- Guides a dock's tongue between two charging contacts at the nose of a robotic mower.
- Datum: lawn under the middle of the drive axle; nose toward -y.
- Tongue: 16 mm high, 50 mm across its side contacts, centred at z 117. The mower arrives a few millimetres off.
- Two bronze contacts, 10 mm wide, centred at z 117. Their feet lie on a face at y -342, each fixed at x ±13.5, with its lead leaving to the rear at x ±21. Their blades run forward at x ±25, and end in lips that flare out to x ±28.5 at y -361.
- Mounting: two chassis bosses at x ±28, y -327, with tops at z 112 and 2.3 mm holes.
- The shell's slot ahead, 82 × 41 mm, spans z 97 to 138 at about y -380.
- 21 V, 3 A; rain, sun and grass.
- 20,000 a year.

The mower steers only roughly, so the port is a funnel. Its walls close in by 8° a side from a mouth 77 mm wide and 33 mm high outside, which fits behind the shell's slot. Inside, the height falls from about 29 mm to 22 mm, and the 16 mm tongue is led to the contacts. Sideways the walls alone do not manage this: where the contacts' lips begin, they still leave the 50 mm tongue 6.6 mm a side, and the lips catch a square tip only up to 3.5 mm off. Farther off, it would strike a lip's end and could bend it. So each side wall carries two guide ribs, one over and one under the contact, 1 mm clear of it. They take a tongue that is up to 5.5 mm off, and lead it at 45° to within 3 mm before it reaches the lips, then to within 0.8 mm where the blades run straight. Farther off, it stops against the ribs' ends or the mouth's rim, short of the lips. A tongue that comes in high or low still meets one rib on each side.

The tongue keeps its square tip. The contacts' screw heads stop it 2.9 mm ahead of the back wall, and the blades are straight up to 11.5 mm ahead of it, which leaves 8.6 mm of blade for the tongue's side contacts. A tip tapered over 4 mm would leave only 4.6 mm, and would lean on the thin lips.

ASA insulates, and it stands the sunlight that enters the slot. It is injection moulded along the funnel's own axis, so the flare serves as draft.

The back wall is 2.5 mm thick, with its front face at y -342. Behind it, bosses lengthen the holes for the contacts' screws, and a 3 mm hole beside each lets the lead out straight from its joint.

Two ears, 3.6 mm thick, rest on the chassis bosses. Their screw slots are open to the rear. A closed vertical hole would need a slide in the mould; an open slot draws with the rest.

CAD program (CadQuery, mm):

```python
"""Charging port."""

import math
import cadquery as cq

CORNER_R = 1.5
THIN_CORNER_R = 1.2
SMALL_PILOT = 2.3
SMALL_BOSS = 6.4
GROMMET_X = 21
PORT, PORT_Y, PORT_WALL, PORT_FLARE = [(30, 101, 3), (39, 116, 5), (30, 134, 3)], (-364, -339.5), 2.2, 8  # x, z
PORT_SCREWS, PORT_EAR_Z, PORT_EAR_T = [(28, -327)], 112, 3.6
GUIDE = [(30.5, -364), (28, -361.5), (25.8, -354), (25.6, -341), (30.4, -341), (34.1, -364)]  # x, y: it leads the tongue past the lips' ends
GUIDE_Z, GUIDE_T = (109.4, 123), 1.6  # undersides of the ribs under and over the contacts
CONTACT_X = 9
CONTACT_Z = 117
CONTACT_SCREW = 4.5


def lean(height, angle):
    return height * math.tan(math.radians(angle))


def both(points):
    """The left half of an outline, and its mirror image."""
    return [*points, *((-p[0], *p[1:]) for p in reversed(points))]


def outline(corners, y, grow=0):
    """A closed wire at y through corners (x, z, radius), anticlockwise and moved outward by grow."""
    turns = []
    for before, here, after in zip(corners[-1:] + corners[:-1], corners, corners[1:] + corners[:1]):
        point = cq.Vector(*here[:2])
        come = (point - cq.Vector(*before[:2])).normalized()
        go = (cq.Vector(*after[:2]) - point).normalized()
        out = cq.Vector(come.y + go.y, -come.x - go.x) * (1 / (1 + come.dot(go)))
        point = point + out * grow
        run = max(here[2] + grow, 0.3) * math.tan(come.getAngle(go) / 2)
        turns.append((point - come * run, come, point + go * run))
    edges = []
    for (start, way, end), following in zip(turns, turns[1:] + turns[:1]):
        edges.append(cq.Edge.makeTangentArc(start, way, end))
        edges.append(cq.Edge.makeLine(end, following[0]))
    return cq.Wire.assembleEdges(edges).moved(cq.Plane.named("XZ", (0, y, 0)).location)


mouth, back = PORT_Y
floor = back - 2.5
inset = PORT_WALL + lean(floor - mouth, PORT_FLARE)
throat = [(x, z, inset + CORNER_R) for x, z, _ in PORT]

shell = cq.Solid.makeLoft(
    [outline(both(PORT), mouth), outline(both(PORT), back, -lean(back - mouth, PORT_FLARE))], True
)
cavity = cq.Solid.makeLoft(
    [outline(both(PORT), mouth, -PORT_WALL), outline(both(throat), floor, -inset)], True
)
port = (
    cq.Workplane(obj=shell)
    .cut(cq.Workplane(obj=cavity))
    .edges(cq.selectors.BoxSelector((-50, floor - 0.05, 90), (50, floor + 0.05, 140)))
    .fillet(THIN_CORNER_R)
)

# Guide ribs on the side walls, rooted in wall and back; they thin toward the mouth, where the core draws out
guide = cq.Workplane("XY", origin=(0, 0, 100)).polyline(GUIDE).close().extrude(30)
for z in GUIDE_Z:
    rib = (
        cq.Workplane("XZ", origin=(0, back - 1, 0))
        .center(30, z + GUIDE_T / 2)
        .rect(20, GUIDE_T)
        .extrude(back - mouth, taper=0.5)
        .intersect(guide)
    )
    port = port.union(rib).union(rib.mirror("YZ"))

# Slotted ears, bosses of the contacts and holes for their leads
(x, y), screw = PORT_SCREWS[0], CONTACT_X + CONTACT_SCREW
slot = (
    cq.Workplane("XY", origin=(x, y, PORT_EAR_Z - 1))
    .polyline([(-1.6, -1.6), (1.6, -1.6), (1.7, 6), (-1.7, 6)])
    .close()
    .extrude(6)
    .edges("|Z and <Y")
    .fillet(1.5)
)
ear = (
    cq.Workplane("ZX", origin=(0, back - 1, 0))
    .center(PORT_EAR_Z + PORT_EAR_T / 2, x - 0.2)
    .rect(PORT_EAR_T, 8.4)
    .extrude(y + 4 - (back - 1), taper=0.5)
    .cut(slot)
)
boss = cq.Workplane(
    obj=cq.Solid.makeCone(
        SMALL_BOSS / 2,
        SMALL_BOSS / 2 - lean(6, 1),
        6,
        cq.Vector(screw, back - 1, CONTACT_Z),
        cq.Vector(0, 1, 0),
    )
)
for part in (ear, boss):
    port = port.union(part).union(part.mirror("YZ"))

pilots = (
    cq.Workplane("ZX", origin=(0, back - 3, 0))
    .pushPoints([(CONTACT_Z, screw), (CONTACT_Z, -screw)])
    .circle(SMALL_PILOT / 2)
    .extrude(9)
)
leads = (
    cq.Workplane("ZX", origin=(0, back - 3, 0))
    .pushPoints([(CONTACT_Z, GROMMET_X), (CONTACT_Z, -GROMMET_X)])
    .circle(1.5)
    .extrude(3.1)
)
port = port.cut(pilots).cut(leads)

result = port
```
